This piece closes the back of a gearhead, carries the input shaft's bearing and holds a 40 mm servo motor. z = 0 is the ring gear's rear face, motor side positive.

- Ring gear: flange 85 mm, to be centred over 1.9 mm; eight M4 screws on 77, first at 22.5°; a 64 × 1.5 O-ring on the face. Its 62.5 mm rim reaches z = 6.5.
- A 44 mm planet carrier turns inside, up to z = 10.2, and may drift 0.4 back.
- Input bearing 6902 (28 × 7), rear face at z = 29, fixed both ways.
- Motor face at z = 45: 30 mm pilot, 2.5 long; two M4 screws on 46 at 135 and 315°.
- A 26 mm clamp ring turns between z = 32 and 40. A key must reach its screw at z = 36, 9 mm off the axis, from below. The opening is closed afterwards.
- Load: 0.95 N·m from the motor, and its weight of about 0.7 kg.
- Within 100 mm square. Low mass matters. IP44. 3,000 a year.

Everything but the holes is round about one axis, so I turn cover and neck as one piece from 6061 bar, in two chuckings. The loads are small, and aluminium keeps the mass down.

The cover is 89 mm across and 14.5 thick. Its lip centres the ring gear, and a rebate 1.15 deep squeezes the O-ring by 23%. Inside, the bore steps from 64 to 47 around the planet carrier, with 0.9 left at the end after its drift. The bearing seats in 28 mm against a shoulder of 24 bore, and a circlip groove holds its other side.

The neck needs only to surround the motor's screws: at 54 mm it leaves 2 mm outside the M4 threads. The key's hole is set 9 mm off the axis, straight over the clamp screw. It is tapped M8 for a screw plug, with a flat spot-face, and the thread stops before it reaches the turning clamp ring.

The model, in CadQuery:

```python
"""Adapter."""

import math
import cadquery as cq

PITCH = {2: 0.4, 3: 0.5, 4: 0.7, 6: 1.0, 8: 1.25}
CLEAR = {2: 2.4, 3: 3.4, 4: 4.5, 6: 6.6}
POINT = 0.3  # a 118 degree drill point, in diameters


def around(count, start=0.0):
    return [start + k * 360 / count for k in range(count)]


def polar(r, angle):
    return r * math.cos(math.radians(angle)), r * math.sin(math.radians(angle))


def circle_of(diameter, angles):
    return [polar(diameter / 2, a) for a in angles]


BEARINGS = {"686": (6, 13, 5, 8.2), "6902": (15, 28, 7, 19.2), "698": (8, 19, 6, 11.5), "626": (6, 19, 6, 10.2)}
_, INPUT_OD, INPUT_W, _ = BEARINGS["6902"]
INPUT_BORE_CLIP = (29.4, 1.3, 1.2, 24, 19.8)
PLATE_D = 44
RING_AT = 17
RING_FLANGE_D = 85
RING_FLANGE_T = 4
COVER_PCD = 77
COVER_ANGLES = around(8, 22.5)
REBATE_D = 67.5
REBATE_DEPTH = 1.15
CASE_BORE = 64
LIP = 1.9
ADAPTER_AT, MOTOR_AT, INPUT_AT = RING_AT + RING_FLANGE_T, 66, 50
COVER_D, COVER_T, NECK_D, ADAPTER_L = 89, 14.5, 54, MOTOR_AT - ADAPTER_AT
MOTOR_PILOT_D = 30
MOTOR_PCD = 46
MOTOR_ANGLES = around(2, 135)
MOTOR_THREAD = (8, 10.5)
INPUT_Z = INPUT_AT - ADAPTER_AT
ADAPTER_OUTSIDE = [(COVER_D, -LIP, "C0.3"), (COVER_D, COVER_T, "C0.6"), (NECK_D, COVER_T, "R0.8"), (NECK_D, ADAPTER_L, "C0.5")]
ADAPTER_GEAR_SIDE = [(RING_FLANGE_D, -LIP, "C0.3"), (RING_FLANGE_D, 0), (REBATE_D, 0), (REBATE_D, REBATE_DEPTH), (CASE_BORE, REBATE_DEPTH),
                     (CASE_BORE, 8), (PLATE_D + 3, 8), (PLATE_D + 3, 11.5), (INPUT_OD + 4, 11.5), (INPUT_OD + 4, 18.5),
                     (INPUT_OD, 18.5, "C0.5"), (INPUT_OD, INPUT_Z), (24, INPUT_Z), (24, INPUT_Z + 2)]
ADAPTER_MOTOR_SIDE = [(MOTOR_PILOT_D, INPUT_Z + 2), (MOTOR_PILOT_D, ADAPTER_L, "C0.5")]
PLUG_FACE, PLUG_L, PLUG_SPOT_D, PLUG_THREAD = 23.2, 8, 10, (10, 17)  # M8 plug in the key's hole; the thread ends before the clamp ring
PLUG_ANGLE = 270  # underneath
SLEEVE_Z = 3
CLAMP_W = 8
CLAMP_OFFSET = 9
CLAMP_AT = INPUT_AT + SLEEVE_Z
PLUG_Z = CLAMP_AT + CLAMP_W / 2 - ADAPTER_AT


def turned(outside, inside):
    """A turned piece: the outside from front to rear, and the bore likewise."""
    corners = [*outside, *inside[::-1]]
    body = (
        cq.Workplane("XZ")
        .polyline([(c[0] / 2, c[1]) for c in corners])
        .close()
        .revolve(360, (0, 0, 0), (0, 1, 0))
    )
    for d, z, edge in (c for c in corners if len(c) > 2):
        corner = body.edges("%CIRCLE").filter(
            lambda e: abs(e.radius() - d / 2) < 1e-3 and abs(e.Center().z - z) < 1e-3
        )
        size = float(edge[1:])
        body = corner.chamfer(size) if edge[0] == "C" else corner.fillet(size)
    return body


def tapped(d, depths):
    """A blind tapped hole, from z = 0 down: the depths of thread and of drilling."""
    thread, drilling = depths
    drill = round(d - PITCH[d], 1)
    return (
        cq.Workplane("XZ")
        .polyline([(0, 0), (d / 2, 0), (d / 2, -thread), (drill / 2, -thread),
                   (drill / 2, -drilling), (0, -drilling - POINT * drill)])
        .close()
        .revolve(360, (0, 0, 0), (0, 1, 0))
    )


clip_groove = (
    cq.Workplane("XY", origin=(0, 0, INPUT_Z - INPUT_W - INPUT_BORE_CLIP[1]))
    .circle(INPUT_BORE_CLIP[0] / 2)
    .extrude(INPUT_BORE_CLIP[1])
)
cover_holes = (
    cq.Workplane("XY")
    .pushPoints(circle_of(COVER_PCD, COVER_ANGLES))
    .circle(CLEAR[4] / 2)
    .extrude(COVER_T)
)
plug_hole = (
    cq.Workplane("XY")
    .circle(PLUG_SPOT_D / 2)
    .extrude(PLUG_L)
    .union(tapped(8, PLUG_THREAD))
    .rotate((0, 0, 0), (0, 1, 0), 90)
    .translate((PLUG_FACE, CLAMP_OFFSET, PLUG_Z))
    .rotate((0, 0, 0), (0, 0, 1), PLUG_ANGLE)
)

adapter = (
    turned(ADAPTER_OUTSIDE, ADAPTER_GEAR_SIDE + ADAPTER_MOTOR_SIDE)
    .cut(clip_groove)
    .cut(cover_holes)
)
for x, y in circle_of(MOTOR_PCD, MOTOR_ANGLES):
    adapter = adapter.cut(tapped(4, MOTOR_THREAD).translate((x, y, ADAPTER_L)))
adapter = adapter.cut(plug_hole)

result = adapter
```
